The last gear of a toy robot's drive must also let the wheel slip, either way, at about 39 mN m when a child holds it. With z from its inner face, it meshes up to z 3.6 with an 8-tooth nylon pinion of module 0.4 (tips 4.24 mm, roots 2.4 mm) on 6.0 mm centres, and rides on a 1 mm steel pin and on a 4.6 mm spindle that reaches in from z 4.75 to 1.5. From that shoulder outward the spindle's 6.6 mm body carries two opposed pawls between z 5.6 and 8.1, 1.9 mm wide, with noses that reach 3.8 mm from the axis, have flanks at 40 degrees to the circumference and press outward with up to 7 N, under a flange at z 8.2. Under each nose, on the side that the gear comes from, a 45 degree ramp starts 3.0 mm from the axis. The housing round the pawls has a 9.7 mm bore, everything is greased, the gear has to push on over the sprung pawls, and the yearly number is 40,000.

The centres and the 8-tooth pinion give 22 teeth. At slip the tooth force is 39 / 4.4 = 8.9 N, so the toothing is 3.9 mm wide. Its roots bear an estimated 29 MPa, which is to be tested.

Acetal suits the job: it is stiff, slides well against nylon pawls and hardly swells. The gear is injection moulded in one piece with its drum, which is 9.4 mm across and turns freely in the 9.7 mm bore.

Eight notches, 0.45 mm deep, line the drum's 6.8 mm bore. An even number lets both opposed pawls drop in together, and flanks that match the noses make the slip alike in both directions. About 0.8 mm of wall remains behind each notch.

A seat 4.74 mm wide runs on the spindle, and the 0.9 mm floor has a 1.05 mm hole for the pin. The drum's mouth flares by 0.35 mm, to 3.79 mm from the axis, and so meets the ramps under the noses and presses the pawls in as it slides on.

The part in FreeCAD (millimetres):

```python
"""Clutch gear."""

import math
import FreeCAD as App
import Part
from FreeCAD import Vector

DRAFT = 0.6
SLOPE = math.tan(math.radians(DRAFT))
FIT = 0.05
LAST_MESH = (0.4, 22)  # module, wheel teeth
PRESSURE_ANGLE, BACKLASH = 20, 0.06
SHIFT, PINION_ADDENDUM, WHEEL_ADDENDUM, TIP_CLEARANCE, ROOT_ROUND = 0.35, 1.3, 0.75, 0.25, 0.5  # in modules
GEAR_BORE = 1.05
GATE_R = 2.6
GATE_WELL = 1.4
GATE_WELL_DEPTH = 0.3
CLUTCH_Z, CLUTCH_W, CLUTCH_FLOOR, CUP_Z, DRUM_TOP = 11.6, 3.9, 0.9, 16.3, 19.7
DRUM_D, DRUM_BORE, DRUM_EDGE, DRUM_MOUTH = 9.4, 6.8, 0.2, 0.35
NOTCHES, NOTCH_DEPTH, NOSE_FLAT, NOSE_FLANK = 8, 0.45, 0.6, 40
PAWL_W = 1.9
PAWL_H = 2.5
PAWL_TAIL_X = 0.5
SPINDLE_D = 4.6
SPINDLE_PLAY = 0.14


def toothing(mesh, first):
    """The wheel of a mesh: involute teeth with full round roots, the first pointing at that angle."""
    module, teeth = mesh
    alpha, pitch = math.radians(PRESSURE_ANGLE), module * teeth / 2
    base, tip, root = pitch * math.cos(alpha), pitch + module * WHEEL_ADDENDUM, pitch - module * (PINION_ADDENDUM + TIP_CLEARANCE)
    thick = module * math.pi / 2 - 2 * module * SHIFT * math.tan(alpha) - BACKLASH / 2
    foot = root + module * ROOT_ROUND
    start = max(base, foot)
    middle = (start + tip) / 2

    def polar(k, r, turn=0):
        angle = math.radians(first) + 2 * math.pi * k / teeth + turn
        return Vector(r * math.cos(angle), r * math.sin(angle), 0)

    def flank(k, side, r):
        roll = math.acos(min(base / r, 1))
        return polar(k, r, side * (thick / 2 / pitch + math.tan(alpha) - alpha - math.tan(roll) + roll))

    outline = []
    for k in range(teeth):
        if foot < start:
            outline.append(Part.LineSegment(flank(k, -1, foot), flank(k, -1, start)))
        outline.append(Part.Arc(flank(k, -1, start), flank(k, -1, middle), flank(k, -1, tip)))
        outline.append(Part.LineSegment(flank(k, -1, tip), flank(k, 1, tip)))
        outline.append(Part.Arc(flank(k, 1, tip), flank(k, 1, middle), flank(k, 1, start)))
        if foot < start:
            outline.append(Part.LineSegment(flank(k, 1, start), flank(k, 1, foot)))
        outline.append(Part.Arc(flank(k, 1, foot), polar(k + 0.5, root), flank(k + 1, -1, foot)))
    return Part.Face(Part.Wire([curve.toShape() for curve in outline]))


def wheel_teeth(mesh, driven_from):
    """A wheel with a gap toward its pinion."""
    return toothing(mesh, driven_from + 180 / mesh[1])


def gate_well():
    return Part.makeCone(GATE_WELL / 2, GATE_WELL / 2 - GATE_WELL_DEPTH / 2, GATE_WELL_DEPTH, Vector(GATE_R, 0, 0))


NOSE_X = DRUM_BORE / 2 + NOTCH_DEPTH - FIT


def nose(relief):
    """The notch for a pawl from above, pointing along X, with relief around the pawl's nose."""
    run = 1 / math.tan(math.radians(NOSE_FLANK))
    shoulder, half = NOSE_X - (PAWL_W - NOSE_FLAT) / 2 / run, NOSE_FLAT / 2 - relief * run
    points = [(PAWL_TAIL_X, -PAWL_W / 2), (shoulder, -PAWL_W / 2), (NOSE_X + relief, -half), (NOSE_X + relief, half),
              (shoulder, PAWL_W / 2), (PAWL_TAIL_X, PAWL_W / 2)]
    return Part.Face(Part.makePolygon([Vector(x, y, 0) for x, y in points + points[:1]]))


def clutch_cup():
    """The clutch gear's hollow: the seat for the spindle, and the drum's bore with a mouth that presses the pawls in."""
    floor, cup, top, seat = CLUTCH_FLOOR, CUP_Z - CLUTCH_Z, DRUM_TOP - CLUTCH_Z, (SPINDLE_D + SPINDLE_PLAY) / 2
    rim = DRUM_BORE / 2 + (top - cup) * SLOPE
    spindle_seat = Part.makeCone(seat - (cup - floor) * SLOPE, seat, cup - floor, Vector(0, 0, floor))
    bore = Part.makeCone(DRUM_BORE / 2, rim, top - DRUM_MOUTH - cup, Vector(0, 0, cup))
    mouth = Part.makeCone(rim, rim + DRUM_MOUTH, DRUM_MOUTH, Vector(0, 0, top - DRUM_MOUTH))
    return spindle_seat.multiFuse([bore, mouth])


drum = DRUM_TOP - CLUTCH_Z - CLUTCH_W
wheel = wheel_teeth(LAST_MESH, 90).extrude(Vector(0, 0, CLUTCH_W))
barrel = Part.makeCone(DRUM_D / 2, DRUM_D / 2 - drum * SLOPE, drum, Vector(0, 0, CLUTCH_W))
top_edges = [e for e in barrel.Edges if e.BoundBox.ZMin > CLUTCH_W + drum / 2]
barrel = barrel.makeChamfer(DRUM_EDGE, top_edges)

part = wheel.fuse(barrel).removeSplitter()
part = part.cut(clutch_cup()).cut(gate_well())

notch = nose(FIT).extrude(Vector(0, 0, PAWL_H))
notch.translate(Vector(0, 0, DRUM_TOP - CLUTCH_Z - PAWL_H))
for i in range(NOTCHES):
    part = part.cut(notch.rotated(Vector(0, 0, 0), Vector(0, 0, 1), i * 360 / NOTCHES))

part = part.cut(Part.makeCylinder(GEAR_BORE / 2, CLUTCH_W))

result = part.removeSplitter()
Part.show(result)
```
